At the back of a delivery robot, two bare charging strips meet a dock at 48 V and 2 A. Design the insulating mount that holds them.

Take the centre of the metal panel behind it as datum, x across and y up. The panel has a 40 mm hole there for the leads, and holes at x ±54 for two 3.5 mm thread-forming screws from behind. The strips are 100 × 12 mm and lie level at y ±17.5, each held by M4 screws at x ±43, with nuts and ring terminals behind. Their backs must lie 24 mm out from the panel, level with the robot's cover. The cover's opening is 127 × 65 mm with 8 mm corners. The dock presses each strip with 20 N. It is an indoor product, and 3,000 are made a year.

Live metal sits on this piece and nuts clamp against it, so it is moulded in flame-retardant nylon with 30% glass, which stays stiff under the screws.

The shape is a cup, 126 × 64 × 24 mm, with its open rim on the panel. At its face it leaves about 1 mm all round in the cover's opening, and it brings the strips to the right depth. The 2.5 mm wall leaves 21.5 mm inside for nuts and terminals, and the leads run to the middle and out through the panel's hole. Between the strips lie 23 mm of plastic.

Two cored bosses at x ±54 run almost the full depth, so the screws from behind pull the rim down without bending the face. Four 4.5 mm holes take the strips' screws. One degree of draft on the walls, a little over half a degree on the bosses and their cores, and a plain pull without slides keep the mould simple. The outer edge is rounded at 3.5 mm, since it faces outward.

The model, in build123d:

```python
"""Contact carrier."""

import math
from build123d import *

UP = (0, 0, 1)


def pair(x, y):
    return [(x, y), (-x, y)]


def four(x, y, about=(0, 0)):
    return [(about[0] + u, about[1] + v) for u, v in pair(x, -y) + pair(x, y)]


DRAFT = 1
SLOPE = math.tan(math.radians(DRAFT))
CLEAR = {3: 3.4, 4: 4.5, 5: 5.5, 6: 6.6, 8: 9}  # ISO 273, medium
BOSS_D = 7
BOSS_PILOT = 2.9
CARRIER, CARRIER_WALL, CARRIER_SCREW = (126, 64, 24), 2.5, 54
CONTACT_PITCH = 35
CONTACT_SCREW = 43


def at(x, y, z, way=UP):
    """A place whose z axis points the given way."""
    return Location(Plane((x, y, z), x_dir=(0, 0, -way[0]) if way[0] else (1, 0, 0), z_dir=way))


def spots(points, z, way=UP):
    return [at(x, y, z, way) for x, y in points]


def peg(place, d, length):
    """A drafted round that stands on its small end."""
    return Solid.make_cone(d / 2, d / 2 + length * SLOPE * 0.6, length, Plane(place))


def pilot(place, length, d=BOSS_PILOT):
    """A drafted hole, from its mouth."""
    return Solid.make_cone(d / 2, d / 2 - length * SLOPE * 0.55, length, Plane(place))


def boss(place, length, d=BOSS_D, hole=BOSS_PILOT):
    """A cored boss, from its free end toward the wall."""
    return peg(place, d, length).cut(pilot(place, length, hole))


def carrier_body(inset):
    with BuildPart() as body:
        with BuildSketch():
            RectangleRounded(CARRIER[0] - 2 * inset, CARRIER[1] - 2 * inset, 7.5 - inset)
        extrude(amount=CARRIER[2] - inset, taper=DRAFT)
        fillet(body.edges().group_by(Axis.Z)[-1], 3.5 - inset)
    return body.part


with BuildPart() as carrier:
    add(carrier_body(0))
    add(carrier_body(CARRIER_WALL), mode=Mode.SUBTRACT)
    add([boss(place, CARRIER[2] - 1) for place in spots(pair(CARRIER_SCREW, 0), 0)])
    with Locations(*four(CONTACT_SCREW, CONTACT_PITCH / 2)):
        Hole(CLEAR[4] / 2)

result = carrier.part
```
